This block is the nose of a handheld laser welding head: it guides and clamps the sliding nozzle tube. Positions are in mm: forward from its rear face, then (right, up) from the beam axis.

It bolts against a 33 square insulator, 18 of it below the axis. M2.5 button screws at (±12.2, ±9.6), with heads 1.4 high on 5 × 0.5 washers, pass through insulating bushes: flange 6.2 × 1.2, neck 3.2. Set-up needs 1.2 of height adjustment each way.

The tube is 10.97 in diameter. A collet, 15 across and tapering 20° per side, enters the mouth 30 forward. An M18 × 1 sleeve drives it; the sleeve's rear end lies at 18 when tight and may travel 2 further.

A wire bracket with a 17.8 wide foot hangs 13 below the axis, on M2.5 screws at ±6.4, 2.5 forward.

A spring pin at (−14.5, 1) reads 24 V from the rear face. Loads are 30 N on the nozzle and 2 N m on the sleeve. Output: 1,500 a year.

Tube bore, collet cone and thread must share one axis, so the block is turned from 6061-T6 and its plate then milled to the 33 mm square. It gets a conductive conversion coat. Anodising would insulate the face that the spring pin reads.

The mouth is a cone of 20° per side, 5 mm deep, followed by an 11.03 mm bore that guides the tube with 0.06 mm of play. The M18 thread surrounds the cone, so the clamping force closes within the nose and does not load the four screws. Behind the thread a 3 mm relief gives the sleeve room to tighten further. The sleeve's 2 N m twists that neck, 14 mm outside and 11.03 mm inside, with 2,000 × 7/2,320 = 6 MPa.

The plate is 5 mm thick. Its screw holes are upright slots, 2.4 mm longer than wide, for the height adjustment. They are stepped, so bush, washer and screw head sink below the face. A notch under the plate gives the wire bracket a flat seat.

CAD program (CadQuery, mm):

```python
"""Front block. The origin is on the beam axis at the mouth; x runs back to the rear face at 30, y to the right, z up."""

from math import radians, tan
import cadquery as cq

WIDTH = 33
TOP, BOTTOM, EDGE_R = 15, -18, 4
MID = (TOP + BOTTOM) / 2
FRONT_AT = [(y, z) for y in (-12.2, 12.2) for z in (-9.6, 9.6)]
PLATE_T = 5
BOSS_D = 23
BOSS_L = 10.5
NECK_L = 3
NOSE_L = 25
TUBE_D = 11
CONE_D = 15
CONE_ANGLE = 20
CONE_L = 5
BUSH_SINK = 3.2
BUSH_D = 6.2
BUSH_NECK = 3.2
NOZZLE_TRIM = 1.2
NOTCH_HALF = 9
NOTCH_Z = -13
BRACKET_YS = (-6.4, 6.4)
PITCH = {2.5: 0.45}


def spin(points):
    """Revolves (x, diameter) points about the x axis."""
    profile = [(x, d / 2) for x, d in points]
    return cq.Workplane("XY").polyline(profile).close().revolve(360, (0, 0, 0), (1, 0, 0))


def cone_d(x):
    return CONE_D - 2 * x * tan(radians(CONE_ANGLE))


def tapped_hole(d, depth):
    """Tapped hole going up from the origin, with its pilot drill's point."""
    core, deep = d - PITCH[d], depth + 1.8 * PITCH[d]
    point = core / 2 * tan(radians(20))
    return (
        cq.Workplane("XZ")
        .polyline([(0, 0), (d / 2, 0), (d / 2, depth), (core / 2, depth), (core / 2, deep), (0, deep + point)])
        .close()
        .revolve(360, (0, 0, 0), (0, 1, 0))
    )


THREAD_END, FRONT_L = NOSE_L - BOSS_L - NECK_L, NOSE_L + PLATE_T

nose = spin([(0, 0), (0, 16.6), (0.7, 18), (THREAD_END, 18), (THREAD_END, 14), (NOSE_L - BOSS_L, 14),
             (NOSE_L - BOSS_L, BOSS_D - 0.6), (NOSE_L - BOSS_L + 0.3, BOSS_D), (NOSE_L, BOSS_D), (NOSE_L, 0)])
plate = (
    cq.Workplane("YZ", origin=(NOSE_L, 0, MID))
    .rect(WIDTH, TOP - BOTTOM)
    .extrude(PLATE_T)
    .edges("|X")
    .fillet(EDGE_R)
)
bore = spin([(0, 0), (0, CONE_D), (CONE_L, cone_d(CONE_L)), (CONE_L, TUBE_D + 0.03),
             (FRONT_L, TUBE_D + 0.03), (FRONT_L, 0)])
front = nose.union(plate).cut(bore)

for r, deep in ((BUSH_D / 2 + 0.1, BUSH_SINK), (BUSH_NECK / 2 + 0.1, PLATE_T)):
    slots = (
        cq.Workplane("YZ", origin=(NOSE_L, 0, 0))
        .pushPoints(FRONT_AT)
        .rect(2 * r, 2 * (r + NOZZLE_TRIM))
        .extrude(deep)
        .edges("|X")
        .fillet(r - 0.1)
    )
    front = front.cut(slots)

bracket_notch = (
    cq.Workplane("XY", origin=(NOSE_L + PLATE_T / 2, 0, BOTTOM))
    .rect(PLATE_T + 8, 2 * NOTCH_HALF)
    .extrude(NOTCH_Z - BOTTOM)
)
front = front.cut(bracket_notch)

# bracket screws
for y in BRACKET_YS:
    front = front.cut(tapped_hole(2.5, 6.2).translate((NOSE_L + PLATE_T / 2, y, NOTCH_Z)))

result = front
```
